This arm joins a robot's frame to a sprung wheel carrier; four equal ones guide each wheel, and 4,800 are needed a year. It swings about 15° on two parallel pins 120 mm apart. At each pin it holds a bought flanged bush, 10 mm outside, with a flange 15 mm across and 1 mm thick and a 4.5 mm shank. Arm and flange together share a 6.4 mm gap between shoulder and washer and must turn freely in it. A second arm runs parallel, 40 mm above or below. When a wheel jams, the arm sees about 400 N along its length, 35 N across it in the direction of the pins, and 2.5 N m of twist. It works indoors, in dust.

The gap settles the thickness: 5 mm of plate and 1 mm of flange leave 0.4 mm of side play. A flat part in these numbers is laser-cut from 6061-T6. The two 10 mm seats are then finished in a jig, because equal centre distances are what keep the wheel upright. A 0.3 mm chamfer on the flange side leads the bush in.

The eyes are 19 mm across, which leaves 21 mm to the parallel arm. Beside the bore 9 × 5 mm of metal remains. The pull gives 400 / 45 = 9 MPa there, and the side force, with both ends held square, 35 × 60 / 37.5 = 56 MPa.

Between the eyes the arm narrows to 13 mm, blended with 10 mm radii. The twist gives about 30 MPa of shear in that waist. The alloy yields near 240 MPa, so stiffness and fit decide the sizes, not strength. The seats are masked when the link is anodised.

The model, in FreeCAD:

```python
"""Link."""

import FreeCAD as App
import Part
from FreeCAD import Vector
import math

LINK_L, LINK_EYE, LINK_W, LINK_T, LINK_NECK_R = 120, 19, 13, 5, 10
BUSH_D = 10

eye_r = LINK_EYE / 2

# Neck arc of one corner: tangent to the eye and to the straight side
neck_y = LINK_W / 2 + LINK_NECK_R
neck_x = math.sqrt((eye_r + LINK_NECK_R) ** 2 - neck_y ** 2)
neck = Vector(neck_x, neck_y, 0)
on_eye = neck * (eye_r / (eye_r + LINK_NECK_R))
on_side = Vector(neck_x, LINK_W / 2, 0)
toward_mid = (on_eye - neck) + (on_side - neck)
toward_mid.normalize()
on_neck = neck + toward_mid * LINK_NECK_R
eye_tip = Vector(-eye_r, 0, 0)


def place(p, end, side):
    """Point p of the first corner, carried to the given end and side."""
    return Vector(LINK_L / 2 + end * (LINK_L / 2 - p.x), side * p.y, 0)


# Counterclockwise round the outline: neck, eye, neck and straight side, for each end
edges = []
for end in (-1, 1):
    first, last = -end, end
    edges.append(Part.Arc(place(on_side, end, first),
                          place(on_neck, end, first),
                          place(on_eye, end, first)).toShape())
    edges.append(Part.Arc(place(on_eye, end, first),
                          place(eye_tip, end, first),
                          place(on_eye, end, last)).toShape())
    edges.append(Part.Arc(place(on_eye, end, last),
                          place(on_neck, end, last),
                          place(on_side, end, last)).toShape())
    edges.append(Part.LineSegment(place(on_side, end, last),
                                  place(on_side, -end, last)).toShape())

outline = Part.Wire(edges)
link = Part.Face(outline).extrude(Vector(0, 0, LINK_T))

# Bush holes with a 0.3 x 45 degree countersink at the top
for x in (0, LINK_L):
    link = link.cut(Part.makeCylinder(BUSH_D / 2, LINK_T + 2, Vector(x, 0, -1)))
    link = link.cut(Part.makeCone(BUSH_D / 2, BUSH_D / 2 + 0.3, 0.3, Vector(x, 0, LINK_T - 0.3)))

result = link
Part.show(result)
```
